- Moves one side of a sliding door up and down by 260 mm; 8,000 a year.
- Driven by a brass pinion, module 1, 32 teeth, 20 degree pressure angle, face 5 mm wide. A clutch limits the force to 34 N.
- Fixed to a door arm of 1.5 mm steel sheet with M3 × 8 screws. The pinion's teeth lie 1 to 6 mm from the arm's face, and the cabinet wall is 13 mm from it.
- A fixed nylon shoe supports it from behind, 11.15 mm from the pitch line.
- At each end of travel it meets a rubber buffer; the buffers' faces are 542 mm apart. With the door shut, the pinion stands 128.8 mm from the middle of the part.
- Dry, indoors, lightly greased.

The buffers settle the length: 542 - 260 = 282 mm. At the far end of travel the pinion is 131.2 mm from the middle, so almost 10 mm of toothing is left beyond it.

Bright flat bar of C45, 12 × 8 mm, is sawn, toothed with a rack milling cutter, straightened to 0.1 mm, tapped and blackened. Drawn bar bows when it is cut on one side only, and the shoe leaves it just 0.15 mm. The back needs no machining: tooth tips stand 1 mm outside the pitch line, so it lies 11 mm behind it and clears the shoe by 0.15 mm. That keeps the teeth in mesh.

At 8 mm wide it covers the pinion's 5 mm face with room on both sides, stays 5 mm off the wall and gives the M3 screws 6.5 mm of thread. Three holes, 110 mm apart, hold it straight on the thin arm.

Strength is no issue. With 34 N at the tip, the root sees 34 × 2.25 / (5 × 2.38² / 6) = 16 N/mm². The gaps are 0.1 mm wide of nominal for backlash.

The part in CadQuery (millimetres):

```python
"""Rack. Along z, teeth toward +x, pitch line on x = 0, a gap at the middle."""

import math
import cadquery as cq

MODULE = 1
PRESSURE_ANGLE = 20
BACKLASH = 0.1
TOOTH_PITCH = math.pi * MODULE
RACK_L, RACK_H, RACK_W, RACK_HOLE_X, RACK_HOLES = 282, 12, 8, -5, (-110, 0, 110)
RACK_GAPS = 2 * round(RACK_L / 2 / TOOTH_PITCH) + 1

slope, half = math.tan(math.radians(PRESSURE_ANGLE)), TOOTH_PITCH / 4 + BACKLASH / 2
root, tip = -1.25 * MODULE, MODULE
gap = [(x, k * (half + slope * x)) for x, k in ((root, -1), (tip, -1), (tip, 1), (root, 1))]

profile = (
    cq.Sketch()
    .push([(tip - RACK_H / 2, 0)])
    .rect(RACK_H, RACK_L)
    .reset()
    .rarray(1, TOOTH_PITCH, 1, RACK_GAPS)
    .polygon(gap + gap[:1], mode="s")
    .reset()
    .push([(RACK_HOLE_X, z) for z in RACK_HOLES])
    .circle(3 / 2, mode="s")
    .reset()
)

result = cq.Workplane("XZ").placeSketch(profile).extrude(RACK_W / 2, both=True)
```
